- Encloses an oil-filled worm stage and carries a whole 400 W gear motor on its frame. 4,000 a year; IP54.
- Datum: output axis (x) in the worm's plane; y points to the worm axis at y = 40, z away from the motor.
- Motor face at z = −50: spigot 50 mm across and 3 mm high, with O-ring; two M5 screws on a 65 mm circle, 11° and 169° from +x.
- Worm 23 mm across; its tip runs in a drawn-cup needle bearing, 16 mm outside, z = 23 to 33.
- Wheel 64.5 mm across.
- Side covers at x = ±23.5: 75 mm spigots, four M4 screws at y = ±28, z = ±32.
- Frame faces at y = −54 and z = 51: M6 bolts 55 mm apart along x and 63 mm apart across it, with 8 mm behind for nuts. The end pattern centres on y = −9.
- M10 x 1 oil plug.
- Loads: 40 N m about x; 400 N radial at x = 72. About 100 W of heat leaves by the feet.

Heat has to reach the frame and the shape is intricate, so I die-cast it in A380 and machine only the faces and bores that mate. The die parts in the worm's plane. One slide from the motor face forms the worm's room, 28 mm across, and the start of the needle seat. Outer walls have 1° of draft, and machined faces about 0.5 to 1 mm of stock.

The 75 mm bore runs right through, so the wheel enters from either side with 5 mm of room round it. The needle seat is 15.96 mm, because a drawn cup is held by its fit alone.

Peak torque puts 40 / 0.063 = 635 N on each row of foot bolts. The feet are rails 5 mm thick, tied to the chamber by webs, with 6.6 mm slots open at the ends so that bolts can slide in. The motor flange is 10 mm thick and scalloped to clear the covers.

The part in build123d (millimetres):

```python
"""Gear housing."""

from functools import cache
from math import atan2, cos, degrees, dist, hypot, radians, sin, tan
from build123d import *

MOTOR_TOP = 180
OUTPUT_Z = 230
CENTRES = 40
STOCK = 0.5                     # left on die castings where they are machined
DRAFT, CORE_DRAFT = 1, 2.5      # degrees
NEEDLE_GRIP = 0.04              # off the needle bearing's seat: a drawn cup takes its size from a light-alloy housing, and is held by nothing else
CLEAR = {3: 3.4, 4: 4.5, 5: 5.5}
PITCH = {3: 0.5, 4: 0.7, 5: 0.8, 6: 1, 10: 1}
DRILL_POINT = 140
NEEDLE_D = 16
NEEDLE_W = 10
NEEDLE_Z = 23
BODY_HALF, RAIL_HALF = 23.5, 32.5
CHAMBER_D = 75
COVER_D, EAR_D = 84, 12
EARS = [(sy * 28, sz * 32) for sy, sz in ((1, 1), (-1, 1), (-1, -1), (1, -1))]
COVER_SCREW, COVER_SCREW_L = 4, 12
FRONT, TOP, RAIL_T, RAIL_W, RAIL_CORNER = -54, 51, 5, 24.5, 2
FOOT_PITCH, FOOT_SPAN, FOOT_SLOT = 63, 55, 6.6      # open slots for M6 bolts, with 8 mm behind each for a washer and a nut or socket head
TOP_FEET_Y = -9
RAIL_GAP = 39
RECESS_Y, RECESS_W, WEB = -45, 19, 3.5
SEAM_W, SEAM_H = 1.6, 0.5       # the bead that the die's parting leaves between the feet
FLANGE_Z, FLANGE_D, FLANGE_T = MOTOR_TOP - OUTPUT_Z, 83, 10
SCALLOP_R, FLANGE_LIP_Y, PEDESTAL_Y = 48.5, 11, 3
TUBE_D, TUBE_TOP, WORM_ROOM_D = 35, 24, 28
CROWN_D, CROWN_TOP = 24, 38                         # round the needle bearing
NEEDLE_SEAT_D = NEEDLE_D - NEEDLE_GRIP              # reamed H7
NEEDLE_DRILL, NEEDLE_RUN_OUT = 15.5, 0.6            # drilled beyond its reamed seat
FILL_AT, FILL_BOSS_D = (21, 45.5, -25), 15.4        # for filling, draining and the leak test
FILL_THREAD = 10
PILOT_D, PILOT_H = 50, 3                            # motor spigot
PILOT_GLAND_D = 54.4
PILOT_GLAND_H = 1.15
FLANGE_PCD = 65
FLANGE_SCREW = 5
FLANGE_ANGLES = (11, 169)       # just behind the covers' bosses, where a straight key reaches them
SPOT_D, SPOT_Z = 11, FLANGE_Z + FLANGE_T - 1
EAR_H = 6
ON_BASE = (Align.CENTER, Align.CENTER, Align.MIN)
HANGING = (Align.CENTER, Align.CENTER, Align.MAX)


def polar(radius, angle):
    return radius * cos(radians(angle)), radius * sin(radians(angle))


def lean(depth, angle=DRAFT):
    return depth * tan(radians(angle))


FLANGE_HOLES = [polar(FLANGE_PCD / 2, a) for a in FLANGE_ANGLES]


def chamfered(points):
    """A contour in which each point that has a third number is broken by that much."""
    out = []
    for k, (a, b, *size) in enumerate(points):
        for other in (points[k - 1], points[(k + 1) % len(points)]) if size else [None]:
            share = size[0] / dist((a, b), other[:2]) if other else 0
            out.append((a + (other[0] - a) * share, b + (other[1] - b) * share) if other else (a, b))
    return out


def outline(points, plane=Plane.XY):
    """A closed sketch in which each point that has a third number is rounded with that radius."""
    with BuildSketch(plane) as sketch:
        corners = [p[:2] for p in points]
        anticlockwise = sum(a[0] * b[1] - b[0] * a[1] for a, b in zip(corners, corners[1:] + corners[:1])) > 0
        Polygon(*(corners if anticlockwise else corners[::-1]), align=None)
        for a, b, *radius in points:
            if radius:
                fillet(sketch.vertices().sort_by_distance((a, b, 0))[0], radius[0])
    return sketch.sketch


def section(points):
    """The half section (radius, z) of a turned shape, with its chamfers."""
    return outline(chamfered(points), Plane.XZ)


def tap_depths(thread, reach):
    """Depth of thread and of drilled hole for a screw that reaches so far in."""
    return reach + 1.6 * PITCH[thread], reach + 3.6 * PITCH[thread]


@cache
def tapped_hole(thread, reach):
    """A blind tapped hole below z = 0, as a cutter."""
    tapped, drilled = tap_depths(thread, reach)
    core = (thread - PITCH[thread]) / 2
    with BuildPart() as hole:
        revolve(section([(0, 1), (thread / 2, 1), (thread / 2, -tapped), (core, -tapped), (core, -drilled),
                         (0, -drilled - core / tan(radians(DRILL_POINT / 2)))]), Axis.Z)
    return hole.part


def cover_outline(plane, grow=0):
    """The round cover with its four ears."""
    with BuildSketch(plane) as sketch:
        Circle(COVER_D / 2 + grow)
        with Locations(*[Pos(x, y) * Rot(Z=degrees(atan2(-y, -x))) for x, y in EARS]):
            Circle(EAR_D / 2 + grow)
        fillet([v for v in sketch.vertices() if abs(v.Y) > 1 and abs(hypot(v.X, v.Y) - COVER_D / 2 - grow) < 0.01], 2)
    return sketch.sketch


RAIL_EDGE = RAIL_GAP / 2
FRONT_SLOTS = [-FOOT_PITCH / 2, FOOT_PITCH / 2]
TOP_SLOTS = [TOP_FEET_Y + s for s in FRONT_SLOTS]
RAIL_STOCK = STOCK + lean(RAIL_HALF)
COVER_SCREW_REACH = COVER_SCREW_L - EAR_H
FILL = Plane(origin=FILL_AT, x_dir=(0, 1, 0), z_dir=(1, 0, 0))
FILL_DEPTH = 14.5
PEDESTAL_POCKET = [(9, -44, 1), (22.5, -44, 2.5), (22.5, -33, 1.2), (15, -37.9, 10), (9, -39.8, 1)]


@cache
def housing_slide_core():
    """What the die's slide forms from below: the worm's room, the needle bearing's seat, the motor recess and the pockets in the flange."""
    foot, roof, room, crown = FLANGE_Z - STOCK, NEEDLE_Z - 6, WORM_ROOM_D / 2, NEEDLE_D / 2 - STOCK
    recess, pilot = FLANGE_Z + PILOT_H, PILOT_D / 2 - STOCK
    with BuildPart() as core:
        revolve(outline([(0, foot), (pilot, foot), (pilot - lean(PILOT_H, 5), recess), (room + 3, recess), (room, recess + 4),
                         (room - lean(roof - recess), roof, 2), (crown, NEEDLE_Z - 0.5, 0.8), (crown - 0.4, CROWN_TOP - WEB, 1), (0, CROWN_TOP - WEB)], Plane.XZ), Axis.Z)
        with BuildSketch(Plane.XY.offset(foot)):
            with Locations(*[Rot(Z=a - 90) * Pos(0, 33.7) for a in (39, 73, 107, 141)]):
                RectangleRounded(14.5, 7.5, 3)
            with Locations(*[Rot(Z=a - 90) * Pos(0, 33.7) for a in (-12, 192)]):
                RectangleRounded(11, 7.5, 3)
            with Locations(*FLANGE_HOLES):
                Circle(CLEAR[FLANGE_SCREW] / 2 - STOCK)
        extrude(amount=FLANGE_T - WEB, taper=CORE_DRAFT)
        with Locations(*[(*polar(20.2, a), recess - 1) for a in (-40, -140)]):
            Cone(2.4, 1.9, 7, align=ON_BASE)
    return core.part.moved(Location((0, CENTRES, 0)))


def inside_corners(face):
    """The sharp corners of a face in the XY plane round which there is more metal than air."""
    return [v for v in face.vertices() if sum(face.is_inside(Vector(v) + Vector(polar(0.1, 5 + 20 * k))) for k in range(18)) > 10]


def facing(wire, way):
    """The face inside a wire, turned to +x or -x."""
    face = Face(wire)
    return face if face.normal_at().X * way > 0 else -face


def rail_sections():
    """The three rails of the feet, with their stock; the middle one runs round the corner."""
    face, back, top, under = FRONT - RAIL_STOCK, FRONT + RAIL_T, TOP + RAIL_STOCK, TOP - RAIL_T
    low, near, far = -RAIL_EDGE - RAIL_W, TOP_FEET_Y - RAIL_EDGE, TOP_FEET_Y + RAIL_EDGE
    return [[(face, low), (back, low), (back, -RAIL_EDGE), (face, -RAIL_EDGE)],
            [(face, RAIL_EDGE), (back, RAIL_EDGE), (back, under), (near, under), (near, top), (face, top)],
            [(far, under), (far + RAIL_W, under), (far + RAIL_W, top), (far, top)]]


def body_section():
    """The wheel chamber, its screw bosses and pedestal, and the webs that carry the feet, on the parting."""
    back, under, near, far = FRONT + RAIL_T, TOP - RAIL_T, TOP_FEET_Y - RAIL_EDGE, TOP_FEET_Y + RAIL_EDGE
    post, foot = far + RAIL_W - 3, FLANGE_Z - 2
    front_web = [(RECESS_Y, RECESS_W / 2), (back - 1, RAIL_EDGE), (back - 1, RAIL_EDGE + 8.5), (RECESS_Y + WEB + 1.5, RECESS_W / 2 - 3)]
    webs = [[*front_web, *[(y, -z) for y, z in front_web[::-1]]],
            [(near, under), (near, under + 1), (near - 7, under + 1), (-21, 33), (-15, 33)],
            [(far, under), (far, under + 1), (far + 5.5, under + 1), (7, 38), (2.5, 38)],
            [(post - WEB, under + 1), (post, under + 1), (post, 33), (post - WEB, 33)],
            [(PEDESTAL_Y, foot), (EARS[3][0] + 3, foot), (EARS[3][0] + 3, EARS[3][1]), (PEDESTAL_Y, EARS[3][1])]]
    shapes = [cover_outline(Plane.XY, lean(BODY_HALF)), *[outline(points) for points in webs + rail_sections()]]
    with BuildSketch(Plane.YZ) as sketch:
        add(shapes)
        fillet(inside_corners(sketch.face()), 1.2)
    return sketch.sketch.face()


@cache
def housing_casting():
    """The gear housing as it leaves the die, which parts in the plane of the worm."""
    back, under, near, far = FRONT + RAIL_T, TOP - RAIL_T, TOP_FEET_Y - RAIL_EDGE, TOP_FEET_Y + RAIL_EDGE
    foot, deck, web_half, post = FLANGE_Z - STOCK, FLANGE_Z + FLANGE_T, BODY_HALF - STOCK, far + RAIL_W - 3
    ribs = [[(back - 1, RAIL_EDGE + 3), (-36, 15), (-22, 34), (near - 3, under + 2), (back - 1, under + 2)],
            [(back - 1, -RAIL_EDGE - 3), (RECESS_Y + 2, -9), (-36, -9), (-24, -37), (back - 1, 1.5 - RAIL_EDGE - RAIL_W)],
            [(post - 2, under + 0.5), (post, under + 0.5), (CENTRES + 6, CROWN_TOP - 2), (post - 2, CROWN_TOP - 2)]]
    on_worm, worm_axis = Plane.XZ.offset(-CENTRES), Axis((0, CENTRES, 0), (0, 0, 1))
    body = body_section()
    with BuildPart() as casting:
        # one half: feet, body, raised cover face, and the ribs on the parting
        for rail in rail_sections():
            extrude(outline(rail, Plane.YZ), RAIL_HALF, taper=DRAFT)
        fillet([e for e in casting.edges() if e.center().X > RAIL_HALF - 0.01 and e.length < RAIL_T + 1], RAIL_CORNER)
        with BuildPart():
            extrude(facing(body.outer_wire(), 1), web_half, taper=DRAFT)
            for pocket in body.inner_wires():
                extrude(Pos(X=web_half) * facing(pocket, -1), web_half - WEB / 2, taper=DRAFT, mode=Mode.SUBTRACT)
        extrude(cover_outline(Plane.YZ.offset(web_half - 1), -0.1), 1 + 2 * STOCK)
        for rib in ribs:
            extrude(outline(rib, Plane.YZ), WEB / 2, taper=CORE_DRAFT)
        seam = [(back - 3, RAIL_EDGE + 0.3), (back - 1, RAIL_EDGE - 2 * SEAM_H), (RECESS_Y - SEAM_H, RECESS_W / 2 - 0.1)]
        seam += [(y, -z) for y, z in seam[::-1]]
        extrude(outline([*seam, (back - 1, -RAIL_EDGE - 1), (RECESS_Y + 2, -RECESS_W / 2), (RECESS_Y + 2, RECESS_W / 2), (back - 1, RAIL_EDGE + 1)], Plane.YZ), SEAM_W / 2)
        with Locations(Plane.YZ):
            Cone(CHAMBER_D / 2 - STOCK - lean(BODY_HALF + 1), CHAMBER_D / 2 - STOCK, BODY_HALF + 1, align=ON_BASE, mode=Mode.SUBTRACT)
        mirror(about=Plane.YZ)
        # motor flange, scalloped to clear the covers
        with BuildPart():
            with BuildSketch(Plane.YZ):
                with Locations((FLANGE_LIP_Y, deck)):
                    Rectangle(FLANGE_D, 2 * FLANGE_T, align=(Align.MIN, Align.MAX))
                Circle(SCALLOP_R, mode=Mode.SUBTRACT)
            extrude(amount=FLANGE_D / 2 + 1, taper=DRAFT)
            mirror(about=Plane.YZ)
            revolve(outline([(0, foot - 1), (FLANGE_D / 2, foot - 1), (FLANGE_D / 2 - 0.5, deck + 0.1, 2.5), (0, deck + 0.1)], on_worm), worm_axis, mode=Mode.INTERSECT)
        # tube round the worm, with the boss of the oil plug
        with BuildPart():
            revolve(outline([(0, deck - 2), (TUBE_D / 2 + 3, deck - 2), (TUBE_D / 2 + 3, deck), (TUBE_D / 2, deck + 4, 4), (TUBE_D / 2 - 0.5, TUBE_TOP - 5.5, 4),
                             (CROWN_D / 2 + 0.2, TUBE_TOP, 2), (CROWN_D / 2, CROWN_TOP, 4.5), (0, CROWN_TOP)], on_worm), worm_axis)
            with Locations(FILL.offset(STOCK)):
                Cone(FILL_BOSS_D / 2 + 0.4, FILL_BOSS_D / 2, FILL_DEPTH, align=HANGING)
                Cone(FILL_THREAD / 2 - 1.6, FILL_THREAD / 2 - 1, FILL_DEPTH, align=HANGING, mode=Mode.SUBTRACT)
            Cylinder(CHAMBER_D / 2 + 1, 2 * BODY_HALF, rotation=(0, 90, 0), mode=Mode.SUBTRACT)
        split(bisect_by=Plane.XY.offset(foot), keep=Keep.TOP)
        add(housing_slide_core(), mode=Mode.SUBTRACT)
        # cores in the screw bosses and in the pedestal, behind the covers
        with BuildPart(mode=Mode.SUBTRACT):
            with BuildSketch(Plane.YZ.offset(BODY_HALF + 1)):
                add(outline(PEDESTAL_POCKET))
            extrude(amount=WEB / 2 - BODY_HALF - 1, taper=1.5 * DRAFT)
            with Locations(Plane.YZ):
                with Locations(*EARS[:3]):
                    Cone(1.35, 1.6, BODY_HALF + 1, align=ON_BASE)
                with Locations((*EARS[3], WORM_ROOM_D / 2 - 1)):     # this one stops short of the oil round the worm
                    Cone(1.35, 1.6, BODY_HALF + 2 - WORM_ROOM_D / 2, align=ON_BASE)
            mirror(about=Plane.YZ)
    return casting.part


with BuildPart() as housing:
    add(housing_casting())
    # faces of the feet and their bolt slots
    split(bisect_by=Plane.XZ.offset(-FRONT), keep=Keep.BOTTOM)
    split(bisect_by=Plane.XY.offset(TOP), keep=Keep.BOTTOM)
    for plane, slots in ((Plane.XZ.offset(-FRONT), FRONT_SLOTS), (Plane.XY.offset(TOP), TOP_SLOTS)):
        with BuildSketch(plane):
            with Locations(*[(side * (FOOT_SPAN / 2 + 5), at) for side in (1, -1) for at in slots]):
                SlotCenterToCenter(10, FOOT_SLOT)
        extrude(amount=-RAIL_T - 1, mode=Mode.SUBTRACT)
    # cover faces, chamber bore and screw holes
    for side in (1, -1):
        joint = Plane(origin=(side * BODY_HALF, 0, 0), x_dir=(0, side, 0), z_dir=(side, 0, 0))
        extrude(cover_outline(joint, 0.1), 2 * STOCK, mode=Mode.SUBTRACT)
        with Locations(joint):
            Cylinder(CHAMBER_D / 2, BODY_HALF, align=HANGING, mode=Mode.SUBTRACT)
            Cone(CHAMBER_D / 2, CHAMBER_D / 2 + 1, 1, align=HANGING, mode=Mode.SUBTRACT)
            with Locations(*EARS):
                add(tapped_hole(COVER_SCREW, COVER_SCREW_REACH), mode=Mode.SUBTRACT)
    # motor face, recess, O-ring gland and screw holes
    split(bisect_by=Plane.XY.offset(FLANGE_Z), keep=Keep.TOP)
    with Locations((0, CENTRES, FLANGE_Z)):
        Cylinder(PILOT_D / 2, PILOT_H + STOCK, align=ON_BASE, mode=Mode.SUBTRACT)
        Cylinder(PILOT_GLAND_D / 2, PILOT_GLAND_H, align=ON_BASE, mode=Mode.SUBTRACT)
    with Locations((0, CENTRES, SPOT_Z)):
        with Locations(*FLANGE_HOLES):
            Cylinder(CLEAR[FLANGE_SCREW] / 2, FLANGE_T, align=HANGING, mode=Mode.SUBTRACT)
            Cylinder(SPOT_D / 2, 2, align=ON_BASE, mode=Mode.SUBTRACT)
    # seat of the needle bearing, in line with the recess; the cast funnel leads into it
    with Locations((0, CENTRES, NEEDLE_Z + NEEDLE_W)):
        Cylinder(NEEDLE_SEAT_D / 2, 2 * NEEDLE_W, align=HANGING, mode=Mode.SUBTRACT)
        Cylinder(NEEDLE_DRILL / 2, NEEDLE_RUN_OUT, align=ON_BASE, mode=Mode.SUBTRACT)
    # seat and thread of the oil plug
    with Locations(FILL):
        Cylinder(FILL_BOSS_D / 2 + 0.3, 2 * STOCK, align=ON_BASE, mode=Mode.SUBTRACT)
        Cylinder(FILL_THREAD / 2, FILL_DEPTH, align=HANGING, mode=Mode.SUBTRACT)

result = housing.part
```
